- One of two equal handles of a hand seamer; the second is turned half round about X on the same rivet.
- Datum: rivet centre, tool shut. X runs rearward, Y away from the second handle, Z along the rivet.
- Rivet: 4.4 mm shank. A bush 9.2 mm long and a spring coil sit on it, in the middle of the tool.
- Jaw pin: 4.4 mm shank at X 28, Y 13, through a jaw tang 7 mm thick. A 10 mm washer lies flat on the outside there.
- A spring leg presses outward inside the handle at X 48 with about 25 N.
- A plastic grip is moulded over the rear, ends at X 174 and must not pull off.
- Loads: 300 N squeeze at X 124.5, at worst at X 174; 1.33 kN at the jaw pin, 1.03 kN at the rivet.
- Each handle swings out 12°; a low open span is wanted.
- The press die can't fold across a pierced opening.
- Outdoors. 60,000 a year.

A channel gives depth against the squeeze without the mass of a solid bar, and it takes the tang and the spring leg inside. I fold it from 1.5 mm C45 strip in a progressive die, 10.4 mm wide outside, so the 7 mm tang has 7.4 mm. It is then hardened and plated.

For one handle to fit its own twin, one ear is joggled out 2.7 mm and the other 1 mm. The ears then interleave with 0.2 mm between them and leave 9.4 mm for the bush.

The channel leans inward by 1.5° from the tool's middle line, which trims about 6 mm off the open span at the hand. A 6 mm window crosses the back at X 34, milled across with a 6 mm cutter after folding, as a drill centred on the back's face would run off. The walls keep their depth past it: 19 mm remains there, so 27 N m gives about 150 MPa before the hole's own concentration. A full squeeze on the butt comes close to yield at its edge, and needs a test. The first key holes, at X 52, are a weak spot too: the channel is only 12.9 mm deep there, with a section modulus of about 78 mm³. A squeeze at X 124.5 puts 21.8 N m on it, or about 280 MPa; one on the butt puts 36.6 N m, or about 470 MPa, against some 490 MPa yield for quenched and tempered C45. The test must cover both places.

Four 3 mm holes in each wall let the plastic key in.

The part in FreeCAD (millimetres):

```python
"""Handle, from the rivet's centre. X runs along the channel, so it leans 1.5 degrees from the brief's X toward the second handle."""

from math import cos, radians, sin, tan
import FreeCAD as App
import Part
from FreeCAD import Vector

LENGTH = 248
PIN_X = 28  # jaw pin, from the rivet, along the brief's X and Y; PIN is the same place along the channel's
PIN_Y = 13
PIN_HOLE = 4.5
SHEET, BEND_R, CHANNEL_W = 1.5, 2.25, 10.4
TOE_IN = radians(1.5)  # angle that each handle leans toward the other, so that one hand spans the open grips
PIN = (PIN_X * cos(TOE_IN) - PIN_Y * sin(TOE_IN), PIN_X * sin(TOE_IN) + PIN_Y * cos(TOE_IN))
BACK_FROM, BACK_TO, BACK_Y = 16, 162, 24.5  # the steel runs on into the butt
BEND_Y = BACK_Y - BEND_R - SHEET  # where the walls meet the bends of the back
NOSE_X, NOSE_Y, EAR_X, EAR_Y, EDGE_Y = -10.8, 2.5, -4.5, 8, 2.5
TAPER_FROM, TAPER_TO = (45.5, 11.4), (BACK_TO, 15.9)  # the walls keep their full depth past the window, and taper inside the grip
KEYS, KEY_X, KEY_Y, KEY_PITCH, KEY_D = 4, 52, 16.2, 7, 3  # holes in both walls, which the grip is moulded into
KEY_HOLES = [(KEY_X + k * KEY_PITCH, KEY_Y) for k in range(KEYS)]
WALL = [(BACK_FROM, BEND_Y, 0), (BACK_FROM, 19, 3.5), (3, EAR_Y, 5), (EAR_X, EAR_Y, 3), (NOSE_X, NOSE_Y, 2),
        (NOSE_X, -NOSE_Y, 2), (EAR_X, -EAR_Y, 3), (9, -EAR_Y, 2), (17.5, 1.5, 6),
        (24.5, EDGE_Y, 10), (39.5, EDGE_Y, 4), (*TAPER_FROM, 8), (*TAPER_TO, 3), (BACK_TO, BEND_Y, 0)]
JOGGLE_AT, JOGGLE_SLANT = 22.5, radians(30)
JOGGLES = {1: (2.7, 20), -1: (1, 15)}  # side: how far its ear is set out, and at what angle; so two equal handles interleave
WINDOW_X, WINDOW_D = 34, 6  # the die can't fold across an opening, so it is milled from side to side afterwards
EARS_OUT = CHANNEL_W + 2 * JOGGLES[1][0]

X, Y, Z = Vector(1, 0, 0), Vector(0, 1, 0), Vector(0, 0, 1)


def outline(corners, x_dir=X, y_dir=Y):
    """A closed outline through corners (x, y, radius), of which the first is sharp."""
    points = [x_dir * x + y_dir * y for x, y, _ in corners]
    edges = []
    last = points[0]
    for before, point, after, (_, _, r) in zip(points, points[1:], points[2:] + points[:1], corners[1:]):
        u, v = (before - point).normalize(), (after - point).normalize()
        half = u.getAngle(v) / 2
        leg = r / tan(half)
        start, end = point + u * leg, point + v * leg
        if (start - last).Length > 1e-6:  # two bends may meet with no straight between them
            edges.append(Part.LineSegment(last, start).toShape())
        if r:
            middle = point + (u + v).normalize() * (r / sin(half) - r)
            edges.append(Part.Arc(start, middle, end).toShape())
        last = end
    edges.append(Part.LineSegment(last, points[0]).toShape())
    return Part.Face(Part.Wire(edges))


outer_r, middle_r = BEND_R + SHEET, BEND_R + SHEET / 2
outside, inside = CHANNEL_W / 2, CHANNEL_W / 2 - SHEET

# back
section = [
    (BEND_Y, -outside, 0),
    (BACK_Y, -outside, outer_r),
    (BACK_Y, outside, outer_r),
    (BEND_Y, outside, 0),
    (BEND_Y, inside, 0),
    (BACK_Y - SHEET, inside, BEND_R),
    (BACK_Y - SHEET, -inside, BEND_R),
    (BEND_Y, -inside, 0),
]
handle = outline(section, Y, Z).translated(X * BACK_FROM).extrude(X * (BACK_TO - BACK_FROM))

# walls
joggle_x = Vector(cos(JOGGLE_SLANT), sin(JOGGLE_SLANT), 0)
joggle_normal = Vector(sin(JOGGLE_SLANT), -cos(JOGGLE_SLANT), 0)
blank = outline(WALL).translated(Z * -EARS_OUT).extrude(Z * (2 * EARS_OUT))
for side, (step, angle) in JOGGLES.items():
    angle = radians(angle)
    start = JOGGLE_AT - middle_r * tan(angle / 2)
    end = start - step / tan(angle)
    shift = SHEET / 2 * tan(angle / 2)  # of the sheet's corners from those of its middle line
    profile = [
        (LENGTH, side * outside, 0),
        (start + shift, side * outside, BEND_R),
        (end + shift, side * (outside + step), outer_r),
        (-JOGGLE_AT, side * (outside + step), 0),
        (-JOGGLE_AT, side * (inside + step), 0),
        (end - shift, side * (inside + step), BEND_R),
        (start - shift, side * inside, outer_r),
        (LENGTH, side * inside, 0),
    ]
    wall = outline(profile, joggle_x, Z).translated(joggle_normal * -BACK_TO).extrude(joggle_normal * (2 * BACK_TO))
    handle = handle.fuse(wall.common(blank))
handle = handle.removeSplitter()

# window, pins and keys
for places, diameter in (([(WINDOW_X, BACK_Y)], WINDOW_D), ([(0, 0), PIN], PIN_HOLE), (KEY_HOLES, KEY_D)):
    for x, y in places:
        handle = handle.cut(Part.makeCylinder(diameter / 2, 2 * EARS_OUT, Vector(x, y, -EARS_OUT)))

result = handle.removeSplitter()
Part.show(result)
```
